An air cylinder closes the gripper's jaws through this lever, which turns one jaw's shaft and pushes a tie rod to the other. Datum: the shaft's axis and shoulder. Angles run anticlockwise, seen from outside.

The seat is 19.97 mm in diameter and ends 43.5 mm out from the shoulder, where a 25 mm washer is screwed on and must grip the hub. A square-ended 6 × 6 × 36 mm key stands at 61°, its top 12.5 mm from the axis.

The cylinder's M16 bolt sits 80 mm out at 0°, with its spacer bearing on the lever 44 mm from the shoulder. The tie rod's M12 bolt sits 58 mm out at 170°, its spacer bearing from the other side at 25 mm.

Expect 1.18 kN from the cylinder, 1.97 kN at the tie rod and 92 N m on the shaft, reversing every cycle. No play, please, and it must come off for repair. Corrosive dust; 24 a year.

The two spacer faces leave a 19.05 mm plate for the arms, and a 25 mm boss behind it fills the seat down to the shoulder. Together they are 44.05 mm, about half a millimetre longer than the seat, so the washer grips the hub and not the shaft.

A key alone would rattle as the load reverses. An M8 screw therefore draws the hub tight. At 25 N m it holds about 60 N m by friction, and the key, fitted without side play, takes the rest. If the key took all 92 N m, it would press with 9.2 kN on 36 × 2.5 mm, or about 103 MPa. I mill the lever from 7075-T6, which bears that easily and holds the screw's thread well, and anodise it.

A slit through the plate would cut the hub between the two arms. I slit only the boss, and a 2 mm cross slit frees 20 mm of it to close on the shaft. The plate stays whole.

The eyes are reamed to 16.1 and 12.1 mm, with 18 and 16 mm outer radii to seat the spacers.

CAD program (OpenSCAD, mm):

```openscad
// Drive lever. Z points outward from the plate's inner face, which lies 25 mm out from the shaft's shoulder.

$fn = 96;
eps = 0.01;

SEAT_D = 20;
KEY_W = 6;
KEYWAY_TO = 12.8;
OPEN = 35;  // degrees that the gripper's fingers lean when open; it sets the keyway's angle
LEVER_T = 19.05;
PUSH_ARM = 80;
PUSH_ANGLE = 84;
TIE_ARM = 58;
TIE_ANGLE = 254;
HUB_R = 25;
PUSH_R = 18;
TIE_R = 16;
BOSS_L = 25;
// an M8 screw draws the slit boss tight on the shaft
CLAMP_AXIS = 16.5;
CLAMP_SEAT = 10;
CLAMP_HEAD_D = 14;
CLAMP_D = 8;
CLAMP_CLEAR = 9;
LEVER_SLIT = 4.76;
CROSS_SLIT = 2;
CLAMP_L = 20;
PUSH_HOLE = 16.1;
TIE_HOLE = 12.1;
LEAD_IN = 0.5;

function polar(r, angle) = [r * cos(angle), r * sin(angle)];

DRIVE_TURN = 180 - OPEN;
PUSH_EYE = [PUSH_ARM, 0];
TIE_EYE = polar(TIE_ARM, TIE_ANGLE - PUSH_ANGLE);
LEVER_KEYWAY = DRIVE_TURN - PUSH_ANGLE;

// Through hole up from z = 0, with a 45 degree lead-in at its mouth.
module hole(d, depth, lead = 0) {
    translate([0, 0, -eps])
        cylinder(d = d, h = depth + 2 * eps);
    if (lead > 0)
        translate([0, 0, -eps])
            cylinder(r1 = d / 2 + lead + eps, r2 = d / 2, h = lead + eps);
}

// Drilled hole up from z = 0, with a conical end beyond its depth.
module blind(d, depth) {
    rotate_extrude()
        polygon([[0, -eps], [d / 2, -eps], [d / 2, depth], [0, depth + 0.3 * d]]);
}

module arm(eye, r) {
    hull() {
        circle(HUB_R);
        translate(eye) circle(r);
    }
}

module lever_outline() {
    arm(PUSH_EYE, PUSH_R);
    arm(TIE_EYE, TIE_R);
}

// Clamp screw's hole along z, with the seat of its head at z = 0.
module clamp_hole() {
    translate([0, 0, -HUB_R])
        cylinder(d = CLAMP_HEAD_D, h = HUB_R);
    blind(CLAMP_CLEAR, CLAMP_SEAT - 1);
    hole(CLAMP_D, CLAMP_SEAT + HUB_R);
}

// The lever with its first arm along X, before it is slit; its lowest face goes onto the shaft first.
module lever() {
    difference() {
        union() {
            linear_extrude(LEVER_T) lever_outline();
            translate([0, 0, -BOSS_L]) cylinder(r = HUB_R, h = BOSS_L);
        }
        translate([0, 0, -BOSS_L]) {
            hole(SEAT_D, LEVER_T + BOSS_L, LEAD_IN);
            rotate([0, 0, LEVER_KEYWAY])
                translate([0, -KEY_W / 2, -eps])
                    cube([KEYWAY_TO, KEY_W, LEVER_T + BOSS_L + 2 * eps]);
        }
        translate(PUSH_EYE) hole(PUSH_HOLE, LEVER_T, LEAD_IN);
        translate(TIE_EYE) hole(TIE_HOLE, LEVER_T, LEAD_IN);
        translate([-CLAMP_SEAT, -CLAMP_AXIS, CLAMP_L / 2 - BOSS_L])
            rotate([0, 90, 0])
                clamp_hole();
    }
}

difference() {
    lever();
    translate([-LEVER_SLIT / 2, -2 * HUB_R, -BOSS_L - eps])
        cube([LEVER_SLIT, 2 * HUB_R, CLAMP_L + 2 * eps]);
    translate([-2 * HUB_R, -2 * HUB_R, CLAMP_L - BOSS_L])
        cube([4 * HUB_R, 2 * HUB_R, CROSS_SLIT]);
}
```
